Your piece is the left half of an unmanned aircraft's tail cone, which houses the parachute. A mirrored right half closes it on the vertical centre plane.

Heights are from the fuselage's reference line, distances from the fuselage's rear edge. The outside is set by the airflow and the pack:

- at 0: half width 86 mm, top 92, bottom -53
- at 105: 61, 71 and -27
- at 205: 33, 51 and 2
- at 290, the tip: 3, 33 and 27

A nylon ring is bonded inside the first 13 mm, and a nylon plug inside from 232 to 260 mm. A 40 N spring pushes the plug aft. On release the whole cone flies off and stays on the pilot chute's crown, so it should be light. Petrol may drip on it. Temperatures run from -25 to 45 °C. Yearly need: 150.

The shape is a thin, smooth half shell with no undercut seen from the centre plane, so it can be vacuum-formed over a simple plug. A closed cone in one piece, twice as deep as it is high, would thin too much in forming, and the halves also let the inner plug be bonded in before they close.

PET bears petrol, which would craze polycarbonate. The wall is 1.0 mm. The spring's 40 N reach the two shells through the plug's long glue land, 20 N each, so strength doesn't call for more, and a thicker wall would only add weight on the pilot chute.

The edge on the centre plane stops 0.075 mm short, half of a 0.15 mm glue line, so the joined cone keeps its width. The mouth stops 0.3 mm behind the fuselage's edge, so that the painted edges don't meet. There are no flanges: ring and plug back the joint from inside at its two ends. The only hole is at the tip, where the walls leave an opening about 4 mm across; it is filled with glue when the halves are joined, to keep rain out.

CAD program (CadQuery, mm):

```python
"""Left cone half. x points right, y forward and z up from the reference line; the fuselage's rear edge is at y = -580, and the tip at y = -870."""

import math
import cadquery as cq

SEAM = 0.15
COWL_WALL = 1.0
HULL = [(-870, 3, 33, 27, 30, 2, 2), (-785, 33, 51, 2, 24, 1.9, 2.1), (-685, 61, 71, -27, 12, 1.9, 2.2), (-580, 86, 92, -53, 0, 1.9, 2.3),
        (-468, 106, 110, -73, 0, 1.9, 2.4), (-380, 117, 120, -87, 0, 1.9, 2.5), (-250, 128, 127, -106, 0, 1.9, 2.6), (-120, 134, 127, -122, 0, 1.9, 2.7),
        (0, 136, 124, -128, 0, 1.9, 2.7), (105, 134, 120, -126, 0, 2, 2.7), (190, 124, 116, -114, 0, 2.1, 2.5), (245, 112, 111, -82, 10, 2.1, 2.3),
        (300, 98, 106, -36, 22, 2.1, 2.2), (360, 81, 99, -21, 32, 2.1, 2.1), (420, 62, 91, -12, 38, 2, 2), (470, 44, 84, -4, 40, 2, 2)]
CONE_TIP = HULL[0][0]
CONE_SEAM = -580
HULL_LEAN = 0.03  # draft of the sides


def steps(a, b, count):
    return [a + (b - a) * k / count for k in range(count + 1)]


def between(rows, at):
    """The row at that first value, on curves through the given rows that never overshoot them."""
    k = min(max(sum(r[0] <= at for r in rows) - 1, 0), len(rows) - 2)
    rate = lambda i, c: (rows[i + 1][c] - rows[i][c]) / (rows[i + 1][0] - rows[i][0])

    def slope(i, c):
        p, q = rate(max(i - 1, 0), c), rate(min(i, len(rows) - 2), c)
        return 2 * p * q / (p + q) if p * q > 0 else 0

    h = rows[k + 1][0] - rows[k][0]
    t = (at - rows[k][0]) / h
    if not 0 <= t <= 1:
        return [rows[k + (t > 1)][c] + rate(k, c) * h * (t - (t > 1)) for c in range(1, len(rows[0]))]
    return [(1 + 2 * t) * (1 - t) ** 2 * rows[k][c] + t * (1 - t) ** 2 * h * slope(k, c) + t * t * (3 - 2 * t) * rows[k + 1][c] + t * t * (t - 1) * h * slope(k + 1, c)
            for c in range(1, len(rows[0]))]


def curve(points):
    return cq.Edge.makeSpline(points, parameters=list(range(len(points))))


def loop(outer, inner):
    """A closed wire: a spline through each run of points, and a straight line across each gap."""
    return cq.Wire.assembleEdges([
        curve(outer),
        cq.Edge.makeLine(outer[-1], inner[0]),
        curve(inner),
        cq.Edge.makeLine(inner[-1], outer[0]),
    ])


def hull_skin(y, angle):
    half, top, bottom, mid, above, below = between(HULL, y)
    c, s = math.cos(math.radians(angle)), math.sin(math.radians(angle))
    n, high = (above, top - mid) if s >= 0 else (below, mid - bottom)
    r = (abs(c) ** n + abs(s) ** n) ** (-1 / n)
    return half * r * c * (1 - HULL_LEAN * abs(r * s)), mid + high * r * s


def hull_normal(y, angle):
    (x0, z0), (x1, z1), (x2, z2), (x3, z3) = hull_skin(y, angle - 0.2), hull_skin(y, angle + 0.2), hull_skin(y - 0.5, angle), hull_skin(y + 0.5, angle)
    return cq.Vector(x3 - x2, 1, z3 - z2).cross(cq.Vector(x1 - x0, 0, z1 - z0)).normalized()


def hull_point(y, angle, depth=0):
    """The point of station y at an angle from the right side (90 is the top), at a depth under the skin."""
    (x, z), n = hull_skin(y, angle), hull_normal(y, angle)
    run = depth / (1 - n.y ** 2)
    return cq.Vector(x - run * n.x, y, z - run * n.z if angle % 180 else z)


def hull_arc(y, a, b, depth, count=16):
    """Points round station y, between two angles."""
    return [hull_point(y, v, depth) for v in steps(a, b, count)]


def stations(y0, y1):
    return steps(y0, y1, max(round(abs(y1 - y0) / 30), 2))


def hull_layer(y0, y1, a, b, outer, inner):
    """The layer between two depths under the skin."""
    return cq.Solid.makeLoft([loop(hull_arc(y, a, b, outer), hull_arc(y, a, b, inner)[::-1]) for y in stations(y0, y1)])


# A formed half ends short of its parting plane, by its share of the glue line.
seam = cq.Workplane("YZ").workplane(offset=-10).rect(4000, 4000).extrude(10 + SEAM / 2)

result = (
    cq.Workplane(obj=hull_layer(CONE_TIP, CONE_SEAM - 0.3, -90, 90, 0, COWL_WALL))
    .cut(seam)
    .mirror("YZ")
)
```
